Design the housing for the first stage of a small oil-sealed vane pump. Positions are from the shaft axis, right and up, seen from the end away from the motor.

The iron rotor is 41.92 mm across and 19.94 mm long, and turns clockwise at 2,800 rpm. It needs 0.03 mm play at each end and 0.04 mm at its closest point, straight below the axis. Its two vanes slide 5 mm.

Flat plates close both ends. M5 screws pass through at ±29, ±26, and 4 mm dowels enter from both plates at ±30, 14. The motor-side plate brings gas by an 8 mm hole at −27, −14. Ballast air passes through at 30, −7. Gas leaves into the other plate at 14, −26.

A relief flap on the right side covers a port at −18 up, with its M3 screw at 7 up. It stands 6.3 mm proud; the oil box wall is 44 mm from the axis. Oil reaches 70 °C. 1,500 a year.

Half the vanes' 5 mm travel gives the offset, so the bore's centre lies 2.5 mm above the shaft. Its radius is 20.96 + 0.04 + 2.5 = 23.5 mm.

The bore runs straight through a 20 mm block. Both end faces can then be ground right across, which holds the 0.03 mm play. The blank is milled cast iron. Aluminium would grow about 0.014 mm more than the iron rotor over 50 K at this radius, a third of the 0.04 mm gap.

Dowel holes are 4.1 mm, so the block can shift on its 4 mm dowels while the gap is set with a shim.

Gas enters by an 8 x 8 mm slot left of the closest point and leaves by a 6 x 6 mm slot right of it. A 5 mm relief port sits at mid-length, 1.5 mm clear of the outlet slot. At 72 mm wide, the block and its flap reach 42.3 mm, inside the box's 44.

The model, in CadQuery:

```python
"""High vacuum stator."""

import math

import cadquery as cq

G_EIGHTH = 9.73
PITCH = {2: 0.4, 3: 0.5, 4: 0.7, 5: 0.8, 6: 1, 8: 1.25, G_EIGHTH: 0.907, 10: 1.5, 16: 1.5, 24: 1.5}
CLEAR = {3: 3.4, 4: 4.5, 5: 5.5, 6: 6.6}
TAPPED = {2: 3, 3: 5.5, 4: 10, 5: 13.5, 6: 14.5}  # depths of thread
SUCTION = (-27, -14)
BALLAST = (30, -7)
BORE_D = 47
THROW = 2.5
HIGH_L = 20
BLOCK_W, BLOCK_H = 72, 66
STACK_SCREWS = [(x, y) for x in (-29, 29) for y in (-26, 26)]
DOWELS = [(-30, 14), (30, 14)]
DOWEL_HOLE = 4.1
TRANSFER = (14, -26)
THROAT = (9, -16)
PASSAGE = 6
SUCTION_D = 8
GAS_D = 5
AIR_D = 3
EXHAUST_Y = -18
EXHAUST_L = 29
REED_Y = 7


def pump_block(length, dowel=DOWEL_HOLE):
    """The blank: four screws pass through it, and two dowels enter it from each plate."""
    return (
        cq.Workplane("XY")
        .rect(BLOCK_W, BLOCK_H)
        .extrude(length)
        .edges("|Z")
        .fillet(6)
        .faces(">Z")
        .workplane(origin=(0, 0, 0))
        .pushPoints(STACK_SCREWS)
        .hole(CLEAR[5])
        .pushPoints(DOWELS)
        .hole(dowel)
    )


def channel(a, b, width, z0, z1):
    dx, dy = b[0] - a[0], b[1] - a[1]
    return (
        cq.Workplane("XY", origin=((a[0] + b[0]) / 2, (a[1] + b[1]) / 2, z0))
        .slot2D(math.hypot(dx, dy) + width, width, math.degrees(math.atan2(dy, dx)))
        .extrude(z1 - z0)
    )


def valve_seat(body, length):
    side = cq.Workplane("YZ", origin=(BLOCK_W / 2, 0, length / 2))
    return (
        body.copyWorkplane(side)
        .pushPoints([(EXHAUST_Y, 0)])
        .hole(GAS_D, EXHAUST_L)
        .pushPoints([(REED_Y, 0)])
        .hole(3, TAPPED[3])
        .pushPoints([(REED_Y, 0)])
        .hole(3 - PITCH[3], TAPPED[3] + 2 * PITCH[3])
    )


stator = (
    pump_block(HIGH_L)
    .pushPoints([(0, THROW)])
    .hole(BORE_D)
    .cut(channel(SUCTION, (-14, SUCTION[1]), SUCTION_D, 0, SUCTION_D))
    .cut(channel(THROAT, TRANSFER, PASSAGE, HIGH_L - PASSAGE, HIGH_L))
    .pushPoints([BALLAST])
    .hole(AIR_D)
)
stator = valve_seat(stator, HIGH_L)

result = stator
```
